- Carries the roller that tightens a toothed belt in a robot's shoulder drive.
- The roller is two ball bearings side by side, each 10 mm bore, 26 mm outside and 8 mm wide.
- Datum: the inner face of a 4 mm aluminium plate. A slot in it, 6.6 mm wide, lets the roller be moved and then clamped from outside, with a 1.6 mm washer under the screw.
- The belt's middle runs 9.5 mm from that face, and so must the roller's.
- A second plate stands 19 mm from the face; nothing may touch it.
- Only the bearings' outer rings turn. Their inner rings measure about 15 mm outside.
- Belt load: up to 175 N, square to the stud. It must not creep along the slot.
- Under a cover, some dust.
- One a year.

The stud stands out from one plate only, so it needs a broad foot and a firm clamp. It is turned from 303 stainless, which does not rust and cuts easily.

The journal is 16 mm long for the two bearings. A collar 1.5 mm thick lifts them off the plate, which puts the roller's middle at 1.5 + 8 = 9.5 mm, on the belt. The stud ends at 17.5 mm, 1.5 mm short of the second plate. The collar is 14 mm across: wide enough to bridge the 6.6 mm slot, yet it touches only the inner ring.

An M6 thread runs right through. An M6 × 16 screw has 10.4 mm in it, past washer and plate. With 5 kN of clamp and a friction of 0.15 it holds 750 N against the belt's 175 N.

At the collar the belt bends the hollow journal with 175 N × 8 mm = 1.4 N m, only 16 MPa. A tight fit, 0.008 mm over size, keeps the bearings on without a nut.

The part in build123d (millimetres):

```python
"""Idler stud. The inner face of the 4 mm plate lies at z = 99; the stud stands out from it toward -z, and ends at z = 81.5."""

import math
from functools import cache
from build123d import *

K5 = 0.008
PLATE_T = 6
PEAR_Z = 74
MOTOR_PLATE_Z = 99
IDLER_W = 8
BELT_MID = (PEAR_Z + PLATE_T + MOTOR_PLATE_Z) / 2  # belt, pulleys and idler lie midway between the two plates
IDLER_Z = BELT_MID - IDLER_W
IDLER_STUD = [(0, IDLER_Z), (10 + K5, IDLER_Z, 0.3), (10 + K5, IDLER_Z + 2 * IDLER_W), (14, IDLER_Z + 2 * IDLER_W), (14, MOTOR_PLATE_Z, 0.3), (0, MOTOR_PLATE_Z)]
CUT = Mode.SUBTRACT


def outline(corners):
    """A face through corners (x, y), each rounded if it has a radius as its third number."""
    if sum(a[0] * b[1] - b[0] * a[1] for a, b in zip(corners, corners[1:] + corners[:1])) < 0:
        corners = corners[::-1]
    points, turns, edges = [Vector(c[0], c[1]) for c in corners], [], []
    for k, (corner, p) in enumerate(zip(corners, points)):
        a, b = (points[k - 1] - p).normalized(), (points[(k + 1) % len(points)] - p).normalized()
        r, half = corner[2] if len(corner) > 2 else 0, math.radians(a.get_angle(b)) / 2
        turns.append((p + a * (r / math.tan(half)), p + (a + b).normalized() * (r / math.sin(half) - r), p + b * (r / math.tan(half))) if r else (p,))
    for turn, after in zip(turns, turns[1:] + turns[:1]):
        if len(turn) == 3:
            edges.append(Edge.make_three_point_arc(*turn))
        if (after[0] - turn[-1]).length > 1e-6:
            edges.append(Edge.make_line(turn[-1], after[0]))
    return Face(Wire(edges))


def disc(d, at=(0, 0)):
    return Face(Wire.make_circle(d / 2, Plane((at[0], at[1], 0))))


def discs(d, points):
    return [disc(d, p) for p in points]


def pad(faces, z0, z1, plane=Plane.XY, mode=Mode.ADD):
    """Extrudes a sketch from z0 to z1 above its plane."""
    faces = faces if isinstance(faces, list) else [faces]
    level = plane.offset(min(z0, z1))
    extrude([level * f for f in faces], amount=abs(z1 - z0), dir=plane.z_dir, mode=mode)


def pocket(faces, z0, z1, plane=Plane.XY):
    pad(faces, z0, z1, plane, CUT)


def holes(d, points, z0, z1, plane=Plane.XY):
    pocket(discs(d, points), z0, z1, plane)


def chamfered(profile):
    """A turned outline as points (radius, z)."""
    points, out = [Vector(c[0] / 2, c[1]) for c in profile], []
    for k, (corner, p) in enumerate(zip(profile, points)):
        ends = [p + (q - p).normalized() * corner[2] for q in (points[k - 1], points[(k + 1) % len(points)])] if len(corner) > 2 else [p]
        out += [(round(q.X, 4), round(q.Y, 4)) for q in ends]
    return out


def turned(profile, mode=Mode.ADD):
    revolve(Plane.XZ * outline(chamfered(profile)), Axis.Z, mode=mode)


@cache
def make_idler_stud():
    with BuildPart() as part:
        turned(IDLER_STUD)
        holes(6, [(0, 0)], IDLER_Z, MOTOR_PLATE_Z)
    return part.part


result = make_idler_stud()
```
